Please design the drum that houses a clock's mainspring and drives its train. One is needed per clock, 300 a year.

The spring is 14.5 mm wide, 0.3 thick and 1150 long, and reaches 370 N mm. Its outer eye goes on a headed hook with a 1.9 mm shank, riveted from outside. Inside, the spring winds on a core 7.5 mm across and 14.8 long. The core's shaft has 4.45 mm journals at both ends, on which the drum turns once in 39.6 hours. A separate lid, 1.2 mm thick, closes one end.

The drum drives a pinion of 10 leaves, module 0.5, 25° pressure angle, shift +0.2, whose axis is 20.5 mm away, at a ratio of 7.2. A 3.4 mm shaft also passes 20.5 mm from the drum's axis. At least 10 turns of spring are wanted.

A ratio of 7.2 on ten leaves means 72 teeth. With a shift of -0.2 they measure 36.8 mm over the tips, which passes the neighbouring shaft with 0.4 mm to spare.

I turn and bore the drum from C360 bar and hob the teeth on it in one piece. The drum is 33.5 mm outside and 31 mm inside. The strip then fills 49% of the space round the core, close to the half that gives most turns: 24.6 coils wound less 13.6 run down, so 11.

The teeth are 3 mm wide at the closed end, and their roots stand 0.5 mm proud of the drum, so the hob runs clear of it. They carry 370 / 18 = 21 N.

The drum is 17.3 mm long. Two 1.2 mm ends leave 14.9 mm inside for core and spring. The lid presses into a step 0.4 mm wide. The hook's 2 mm hole is countersunk outside for its rivet.

The part in FreeCAD (millimetres):

```python
"""Time barrel."""

import FreeCAD as App
import Part
from FreeCAD import Vector
from math import acos, cos, degrees, pi, radians, sin, tan

PRESSURE_ANGLE = 25
SHIFT, BACKLASH = 0.2, 0.1  # in modules
BARREL = (0.5, 72, -SHIFT)


def polar(r, angle):
    return r * cos(radians(angle)), r * sin(radians(angle))


def tip(gear):
    module, count, shift = gear
    return module * (count / 2 + 1 + shift)


def root(gear):
    module, count, shift = gear
    return module * (count / 2 - 1.25 + shift)


TIME_DRUM = (33.5, 17.3, 3)
DRUM_WALL = 1.25
DRUM_END = 1.2
LID_STEP = 0.4
JOURNAL = 4.5
HOOK_D = 2
HOOK_RIVET = 2.6


def tooth_gaps(gear, height):
    """The gaps between involute teeth, the first tooth on +x."""
    module, count, shift = gear
    angle = radians(PRESSURE_ANGLE)
    base, floor, top = module * count / 2 * cos(angle), root(gear), tip(gear) + 0.02 * module
    middle = (floor + top) / 2

    def flank(r, side):
        roll = acos(base / r)
        half = (pi / 2 - 2 * shift * tan(angle) + BACKLASH) / count - tan(angle) + angle + tan(roll) - roll
        return Vector(*polar(r, side * degrees(half)))

    outline = Part.Wire([
        Part.Arc(flank(floor, 1), flank(middle, 1), flank(top, 1)).toShape(),
        Part.makeLine(flank(top, 1), Vector(top + module, 0, 0)),
        Part.makeLine(Vector(top + module, 0, 0), flank(top, -1)),
        Part.Arc(flank(top, -1), flank(middle, -1), flank(floor, -1)).toShape(),
        Part.makeLine(flank(floor, -1), flank(floor, 1)),
    ])
    gap = Part.Face(outline).extrude(Vector(0, 0, height))
    return Part.makeCompound([
        gap.rotated(Vector(0, 0, 0), Vector(0, 0, 1), (i + 0.5) * 360 / count)
        for i in range(count)
    ])


d, length, teeth = TIME_DRUM
bore = d / 2 - DRUM_WALL

# The seam of the revolution lies in a tooth gap, opposite the hook
seam = 180 + 180 / BARREL[1]
profile = [
    Vector(*polar(r, seam), z)
    for r, z in [
        (JOURNAL / 2, 0),
        (tip(BARREL), 0),
        (tip(BARREL), teeth),
        (d / 2, teeth),
        (d / 2, length),
        (bore + LID_STEP, length),
        (bore + LID_STEP, length - DRUM_END),
        (bore, length - DRUM_END),
        (bore, DRUM_END),
        (JOURNAL / 2, DRUM_END),
    ]
]
drum = Part.Face(Part.makePolygon(profile + profile[:1])).revolve(
    Vector(0, 0, 0), Vector(0, 0, 1), 360
)

# Countersunk hole for the hook's rivet, from the outside of the wall inwards
hook = Vector(d / 2, 0, length / 2)
inward = Vector(-1, 0, 0)
hole = Part.makeCylinder(HOOK_D / 2, DRUM_WALL + 0.5, hook, inward)
countersink = Part.makeCone(HOOK_RIVET / 2, 0, HOOK_RIVET / 2, hook, inward)

result = drum.cut(tooth_gaps(BARREL, teeth)).cut(hole).cut(countersink)
Part.show(result)
```
